- The operator of a table saw reads the ripping width here, where the fence's face crosses the marks.
- Datum: x outwards from the table's front edge, y from the near face of the saw cut, z up from the table top.
- The fence's face travels from y = 42 to 839 mm. Its sole runs at z = +1 mm.
- The part sits against the table's edge, which is cast iron at first and 2 mm sheet further out. M6 screws enter this edge at y = 127.4, 557.4 and 957.4 mm, z = -18 mm.
- Room: the fence's saddle passes at x = 42 mm. Spacers below reach up to z = -30 mm.
- Boards and hands slide over it some hours a day, in wood dust, and the marks must last.
- 600 a year.

A scale more than a metre long with one section throughout suits an aluminium extrusion: 600 pieces of 1035 mm use 621 m of profile a year. Each piece is sawn, engraved and drilled.

The section is a closed box, 24 x 27 mm with 3 mm walls. It stays straight between screws up to 430 mm apart, where the sheet edge gives little support. The screw heads sit inside on the back wall, and 11 mm holes in the front wall let them and the key in. Nothing stands out towards the operator.

The top lies 1 mm below the table, so boards do not catch on it and the fence clears it by 2 mm. The underside clears the spacers by 2 mm.

Marks stand at each millimetre from 40 to 880 mm, longer at each 10 and longest at each 50. They are cut 0.3 mm deep, so rubbing does not wipe them off. The longest ends 15 mm from the table's edge, still on the flat, because the 7 mm radius on the front edge starts at 17 mm.

With bare marks 10 mm apart the width could not be read properly: the operator would count them from the end and guess the millimetres. So the marks at each millimetre are 4 mm long and 0.2 mm wide, beside 0.6 mm for the longer ones, and figures 5 mm high stand at each 50, from 50 to 850. The figures lie between x = 10 and 15 mm, upright to the operator, on the saw cut's side of the long marks, where the fence does not cover them. They are built of straight strokes, as wide and deep as the long marks.

CAD program (build123d, mm):

```python
"""Rip scale. x and z are as in the brief; y starts 22.6 mm before the near face of the saw cut, so it is 22.6 more than in the brief."""

import math
from functools import cache
from build123d import *

SCALE_SCREWS, SCALE_SCREW_Z = (150, 580, 980), -18
BLADE_Y = 21
KERF = 3.2
TICK_DEPTH = 0.3
X, Y, Z = Vector(1, 0, 0), Vector(0, 1, 0), Vector(0, 0, 1)
AXES = {"x": X, "y": Y, "z": Z}
ADD = Mode.ADD
CUT = Mode.SUBTRACT


def polar(radius, angle, centre=(0, 0)):
    return centre[0] + radius * math.cos(math.radians(angle)), centre[1] + radius * math.sin(math.radians(angle))


def across(axis, at):
    return {"x": Plane.YZ.offset(at), "y": Plane.XZ.offset(-at), "z": Plane.XY.offset(at)}[axis]


def pull(sketch, axis, start, end, mode):
    extrude(sketch.sketch, amount=end - start, dir=AXES[axis], mode=mode)


def outline(corners):
    """A face from corners (u, v), or (u, v, radius) where they are rounded."""
    if sum(a[0] * b[1] - b[0] * a[1] for a, b in zip(corners, [*corners[1:], corners[0]])) < 0:
        corners = corners[::-1]
    points, turns = [Vector(*c[:2]) for c in corners], []
    for k, corner in enumerate(corners):
        here = points[k]
        if len(corner) == 2 or not corner[2]:
            turns.append([here])
            continue
        back, ahead = (points[k - 1] - here).normalized(), (points[(k + 1) % len(points)] - here).normalized()
        half = math.acos(back.dot(ahead)) / 2
        reach, rise = corner[2] / math.tan(half), corner[2] / math.sin(half) - corner[2]
        turns.append([here + back * reach, here + (back + ahead).normalized() * rise, here + ahead * reach])
    edges = []
    for turn, following in zip(turns, [*turns[1:], turns[0]]):
        if len(turn) == 3:
            edges.append(Edge.make_three_point_arc(*turn))
        if (turn[-1] - following[0]).length > 1e-6:
            edges.append(Edge.make_line(turn[-1], following[0]))
    return Face(Wire(edges))


def oblong(u0, u1, v0, v1, radius=0):
    return [(u0, v0, radius), (u1, v0, radius), (u1, v1, radius), (u0, v1, radius)]


def boss(axis, centres, d, start, end, mode=ADD):
    with BuildSketch(across(axis, start)) as sketch:
        with Locations(*(centres if isinstance(centres, list) else [centres])):
            Circle(d / 2)
    pull(sketch, axis, start, end, mode)


def holes(axis, centres, d, start, end):
    boss(axis, centres, d, start, end, CUT)


def disc(centre, d):
    return Face(Wire.make_circle(d / 2, Plane((*centre, 0))))


def extruded(axis, corners, hollows, start, end, ports=(), d=None):
    """An aluminium profile less its cells and slots, with corners eased for the die. Each port is (place, the way it opens), for a thread d."""
    shapes = [(outline(corners), ADD), *((outline(hollow) if isinstance(hollow, list) else hollow, CUT) for hollow in hollows)]
    for at, angle in ports:
        shapes += [(disc(at, 2.2 * d), ADD), (disc(at, CORE[d]), CUT), (outline([at, *(polar(1.3 * d, angle + side, at) for side in (-30, 30))]), CUT)]
    with BuildSketch(across(axis, start)) as sketch:
        for shape, mode in shapes:
            add(shape, mode=mode)
        ends = {}
        for edge in sketch.edges().filter_by(GeomType.LINE).filter_by(lambda edge: edge.length > 1.9):
            for vertex in edge.vertices():
                ends.setdefault(vertex, []).append(edge)
        fillet([vertex for vertex, edges in ends.items() if len(edges) == 2], 0.4)
    pull(sketch, axis, start, end, ADD)


def rule(u, zero, way, first, count):
    """Marks along the second coordinate at each 10 from its zero, longer at each 50."""
    return [(u, zero + way * mm, 7 if mm % 50 else 13, 0) for mm in range(first, first + 10 * count, 10)]


def ticks(axis, marks, start, end, width=0.6):
    """Engraved graduations: each mark is (u, v, length, angle)."""
    with BuildSketch(across(axis, start)) as sketch:
        for length in {m[2] for m in marks}:
            with Locations(*(Location((u, v), angle) for u, v, long, angle in marks if long == length)):
                Rectangle(length, width, align=(Align.MIN, Align.CENTER))
    pull(sketch, axis, start, end, CUT)


STROKE_L, FIGURE_PITCH = 2.8, 3.8
STROKES = [(0.3, 0, 90), (2.5, 0, 90), (4.7, 0, 90), (0, 0.3, 0), (0, 2.5, 0), (2.2, 0.3, 0), (2.2, 2.5, 0)]  # top, middle, foot; upper left and right; lower left and right
DIGITS = ["023456", "46", "01245", "01246", "1346", "01236", "012356", "046", "0123456", "012346"]  # the strokes of 0 to 9


def figure(number, u, v):
    """A number 5 high as marks for ticks, read along the second coordinate; its top lies at u and its last digit ends at v."""
    text = str(number)
    left = v + FIGURE_PITCH - STROKE_L - FIGURE_PITCH * len(text)
    strokes = [(k, *STROKES[int(stroke)]) for k, digit in enumerate(text) for stroke in DIGITS[int(digit)]]
    return [(u + du, left + k * FIGURE_PITCH + dv, STROKE_L, angle) for k, du, dv, angle in strokes]


CORE = {4: 3.3, 5: 4.2, 6: 5, 8: 6.8, 10: 8.5, 12: 10.2, 16: 14, 20: 17.5}
RIP_SCALE_Y, RIP_SCALE_W, RIP_SCALE_Z, RIP_MARKS = (55, 1090), 24, (-28, -1), rule(2, BLADE_Y + KERF / 2, 1, 40, 85)
RIP_FINE_MARKS, FINE_MARK_W = [(2, BLADE_Y + KERF / 2 + mm, 4, 0) for mm in range(40, 881) if mm % 10], 0.2  # the millimetres between
RIP_FIGURES = [stroke for mm in range(50, 851, 50) for stroke in figure(mm, 10, BLADE_Y + KERF / 2 + mm - 1.3)]  # on the saw cut's side of the long marks, clear of the fence


@cache
def make_rip_scale():
    (under, top), screws = RIP_SCALE_Z, [(y, SCALE_SCREW_Z) for y in SCALE_SCREWS]
    with BuildPart() as p:
        extruded("y", [(0, top), (RIP_SCALE_W, top, 7), (RIP_SCALE_W, under, 2), (0, under)], [oblong(3, RIP_SCALE_W - 3, under + 3, top - 3, 1.5)], *RIP_SCALE_Y)
        holes("x", screws, 6.6, 0, 3)
        holes("x", screws, 11, RIP_SCALE_W / 2, RIP_SCALE_W)
        ticks("z", RIP_MARKS + RIP_FIGURES, top - TICK_DEPTH, top)
        ticks("z", RIP_FINE_MARKS, top - TICK_DEPTH, top, FINE_MARK_W)
    return p.part


result = make_rip_scale()
```
